The housing at a robot's elbow is open at the back, so that a motor and belt can be fitted. A cast cover closes it, and this part seals the cover.

- Joint face: 120 × 155 mm, corner radius 4 mm.
- Housing walls 6 mm thick; cover rim about 4.5 mm at the sides.
- Four M4 screws at (±53, ±70.5) mm from the middle of the face, in 13 mm bosses.
- The faces close to 0.4 mm apart.
- The motor comes out through the opening, so the cover is removed for service.
- Coolant splash and brief immersion (IP67), 5 to 40 °C.
- 400 a year.

This is a plain rectangular joint that must open for service, so a loose flat gasket is enough. It is cut from 0.5 mm NBR sheet. The 0.4 mm gap squeezes it by a fifth, and NBR tolerates coolant and grease.

The outside matches the 120 × 155 mm face. The window is 111 × 146 mm, which leaves a band 4.5 mm wide all round: as wide as the cover's rim at the sides, and inside the 6 mm housing wall.

The screws stand 7 mm in from both edges, so their holes would fall wholly in the window. A 10 mm eye fills each corner round its 4.5 mm hole and lies within the 13 mm boss.

Only four screws hold the frame, and the long sides span 141 mm between them. The cover's stiffness must keep the squeeze even there, so that is where to check for leaks.

The part in FreeCAD (millimetres):

```python
"""Rear gasket."""

import FreeCAD as App
import Part
from FreeCAD import Vector

ELBOW_RISE = 35
GASKET_SHEET = 0.5
CLEARANCE = {3: 3.4, 4: 4.5, 5: 5.5, 6: 6.6, 8: 9, 10: 11}
FOREARM_HALF, FOREARM_HIGH, FOREARM_EDGE = 60, 52, 4
ELBOW_BOTTOM = -68
ELBOW_TOP = ELBOW_RISE + FOREARM_HIGH


def grid(x, y):
    return [(a, b) for a in sorted({-x / 2, x / 2}) for b in sorted({-y / 2, y / 2})]


REAR_SPOTS = grid(2 * FOREARM_HALF - 14, ELBOW_TOP - ELBOW_BOTTOM - 14)


def centred(size, r):
    box = Part.makeBox(size[0], size[1], GASKET_SHEET, Vector(-size[0] / 2, -size[1] / 2, 0))
    corners = [e for e in box.Edges if abs(e.Length - GASKET_SHEET) < 1e-6]
    return box.makeFillet(r, corners)


def discs(spots, r):
    return [Part.makeCylinder(r, GASKET_SHEET, Vector(x, y, 0)) for x, y in spots]


REAR_SIZE = (2 * FOREARM_HALF, ELBOW_TOP - ELBOW_BOTTOM)
spots = REAR_SPOTS
size = 4
window = centred([v - 9 for v in REAR_SIZE], 1)

opening = window.cut(discs(spots, size + 1))
seal = centred(REAR_SIZE, FOREARM_EDGE)
seal = seal.cut(discs(spots, CLEARANCE[size] / 2))
seal = seal.cut(opening)

result = seal.removeSplitter()
Part.show(result)
```
